Two neighbouring poles of a fuse base must stay together once they are pushed together; separate pins align them. This part sits in a pair of facing pockets and holds them.

Each pocket, measured inward from the pole's side face:
- mouth 6.4 x 2.4 mm, 1.4 mm deep;
- then a throat 4.7 x 1.8 mm, narrowing by 0.6 degrees a side;
- at 5.2 mm, a ledge at each end of the throat's long side, with free space 6.2 mm wide and at least 5 mm deep behind it.

Other needs:
- no tool, and no access after joining;
- electrically insulating, class V-0;
- 600,000 a year.

With no access later, the part has to snap in blind on both sides. It is a flat H, 13.6 mm long and 1.6 mm thick, with a barb on each of its four legs. Moulded flat, it needs no slides.

The bar's ears, 6 mm wide and 2.6 mm high, lie in the two mouths and stop the clip from sinking into one pole. The barbs catch 5.4 mm from the middle, 0.2 mm past the ledges. Only 0.1 mm past them would be too little: the ears have 0.1 mm of play in each mouth, so the second pole can push the clip 0.1 mm into the first. Barbs at 5.3 mm would then only come level with the second pole's ledges and might not snap; at 5.4 mm they still pass them by 0.1 mm. The price is that the poles can part by 0.4 mm instead of 0.2 mm.

Each leg is 0.8 mm thick. Its barb stands out 0.5 mm and has to bend in by about 0.4 mm where the throat is narrowest. Over the 4.1 mm of leg between ear and barb the strain is 1.5 x 0.8 x 0.4 / 4.1² = 2.9%, which unfilled PA6 takes once; a glass-filled grade would be close to breaking. Sloped tips lead the legs in, and the 2.8 mm between them leaves room to bend.

The part in build123d (millimetres):

```python
"""Joining clip. An H with a barb on each leg; its bar lies in the mouths of two facing pockets."""

from build123d import *

PITCH = 26.8
HALF = PITCH / 2
PLAY = 0.1
POCKET_MOUTH = (6.4, 2.4)
POCKET_THROAT = (4.6, 1.8)
MOUTH_Z, CATCH_Z = 12, 8.2
CLIP_SHEET, CLIP_LEG, CLIP_BARB = 1.6, 0.8, 0.5


def rounded(*corners):
    """A polygon; a third number rounds its corner."""
    with BuildLine(mode=Mode.PRIVATE) as rim:
        FilletPolyline(*[c[:2] for c in corners], radius=[c[2] if c[2:] else 0 for c in corners], close=True)
    make_face(rim.edges())


# the barbs pass the ledges even when the clip is pushed over by the ears' play
bar, catch, x = HALF - MOUTH_Z - PLAY, HALF - CATCH_Z + 2 * PLAY, POCKET_THROAT[0] / 2 - PLAY
with BuildPart() as clip:
    with BuildSketch():
        ear, inner = POCKET_MOUTH[0] / 2 - 0.2, x - CLIP_LEG
        rounded((0, 0), (ear, 0), (ear, bar), (x, bar), (x, catch), (x + CLIP_BARB, catch), (x + CLIP_BARB, catch + 0.3),
                (x - 0.1, catch + 1.4), (inner, catch + 1.4), (inner, 0.7, 0.6), (0, 0.7))
        mirror(about=Plane.YZ)
        mirror(about=Plane.XZ)
    extrude(amount=CLIP_SHEET / 2, both=True)

result = clip.part
```
